The gripper seizes a tool holder's pull stud inside a router spindle's shaft. It is pulled rearwards with 1.35 kN and works 200 times a day.

Measure from the shaft's nose face, holder clamped. The stud begins at 33 mm with a 6 mm neck. A 45° shoulder widens to the 8.5 mm knob, at full width at 43; the stud ends at 47.

The shaft's throat is 13.18 mm, at 31. A recess of 16.5 mm runs from 33 to 39.25, then a ramp narrows to a 13 mm bore at 41. The gripper enters from the nose.

Behind it is the ejector: an 8 mm stem from 49.5, an M10 x 1 thread, and a 12.9 mm flange whose face stands at 85. For release both move 3 mm forward and free the stud; with no holder they go 2 mm back. They turn at 24,000 rpm, greased. 1,500 a year.

The shaft's narrow bore can do the closing, so the gripper only has to open by itself. It is one piece of 42CrMo4 with four spring fingers, turned, slit, tumbled and then hardened on a mandrel with each jaw spread by 1.4 mm.

**Jaws.** Shut, they are 6.2 mm inside and 12.9 outside. In the recess they open to 9 mm, clear of the 8.5 mm knob, and to 15.7 outside. A 45° face meets the stud's shoulder on 17 mm² projected, so 1,350 / 17 = 79 MPa.

**Fingers.** They bend over about 32 mm. Root stress is 3 × 205,000 × 0.74 × 1.4 / 32² = 620 MPa, with 0.74 mm from neutral axis to corner. The roots therefore have a 3 mm radius and the slits round ends. Pull adds 1,350 / 13.3 = 102 MPa in the 0.6 mm walls. Fatigue life is still to be tested.

**Hub.** It has 8 mm of M10 x 1 thread and two flats, 12 mm across.

The model, in CadQuery:

```python
"""Gripper. Four fingers, hardened with each jaw spread by 1.4: they spring clear of the stud's knob in the recess. Drawn as they sit, bent shut by the cam bore.
Z runs rearwards from the jaws' front face, which stands 40 behind the shaft's nose face with a holder clamped."""

import cadquery as cq

BARREL_D = 80
EDGE = 0.5
CAM_AT = 41
CAM_END = 90
HOLDER_L = 33
STUD_NECK = 6
STUD_KNOB = 8.5
STUD_SHOULDER = 10
GRIPPER_D, HEAD_L, FINGER_D, FINGER_BORE, FINGER_L, FINGER_ROOT_R, SLIT_W, GRIPPER_FLATS = 12.9, 2.3, 10.2, 9, 35, 3, 2, 12
JAW_D = STUD_NECK + 0.2
JAW_LEAD = 1.2
GRIPPER_THREAD = 10
GRIPPER_THREAD_L = 8
OVERTRAVEL = 2
EJECTOR_FLANGE = 3
GRIP_AT = CAM_AT - 1
GRIPPER_L = CAM_END - EJECTOR_FLANGE - GRIP_AT - OVERTRAVEL
JAW_L = HOLDER_L + STUD_SHOULDER - (STUD_KNOB - JAW_D) / 2 - GRIP_AT
HOOK_AT = JAW_L + (FINGER_BORE - JAW_D) / 2


def flats(across, z, length):
    """Two spanner flats, square to Y."""
    return (
        cq.Workplane("XY", origin=(0, 0, z))
        .pushPoints([(0, side * (across + 4) / 2) for side in (1, -1)])
        .box(BARREL_D, 4, length, centered=(True, True, False))
    )


rise, hub = (GRIPPER_D - FINGER_D) / 2, GRIPPER_L - GRIPPER_THREAD_L
part = (
    cq.Workplane("XZ")
    .polyline([
        (JAW_D / 2, JAW_LEAD),
        (JAW_D / 2 + JAW_LEAD, 0),
        (GRIPPER_D / 2 - EDGE, 0),
        (GRIPPER_D / 2, EDGE),
        (GRIPPER_D / 2, HEAD_L),
        (FINGER_D / 2, HEAD_L + rise),
        (FINGER_D / 2, FINGER_L),
        (GRIPPER_D / 2, FINGER_L + rise),
        (GRIPPER_D / 2, GRIPPER_L - 0.3),
        (GRIPPER_D / 2 - 0.3, GRIPPER_L),
        (GRIPPER_THREAD / 2, GRIPPER_L),
        (GRIPPER_THREAD / 2, hub),
        (FINGER_BORE / 2, hub),
        (FINGER_BORE / 2, HOOK_AT),
        (JAW_D / 2, JAW_L),
    ])
    .close()
    .revolve(360, (0, 0), (0, 1))
    .edges(cq.selectors.BoxSelector((-1, -1, FINGER_L - 0.1), (1, 1, FINGER_L + 0.1)))
    .fillet(FINGER_ROOT_R)
)
for side in ("XZ", "YZ"):
    part = part.cut(cq.Workplane(side).slot2D(2 * FINGER_L, SLIT_W, 90).extrude(GRIPPER_D, both=True))

result = part.cut(flats(GRIPPER_FLATS, FINGER_L, GRIPPER_L))
```
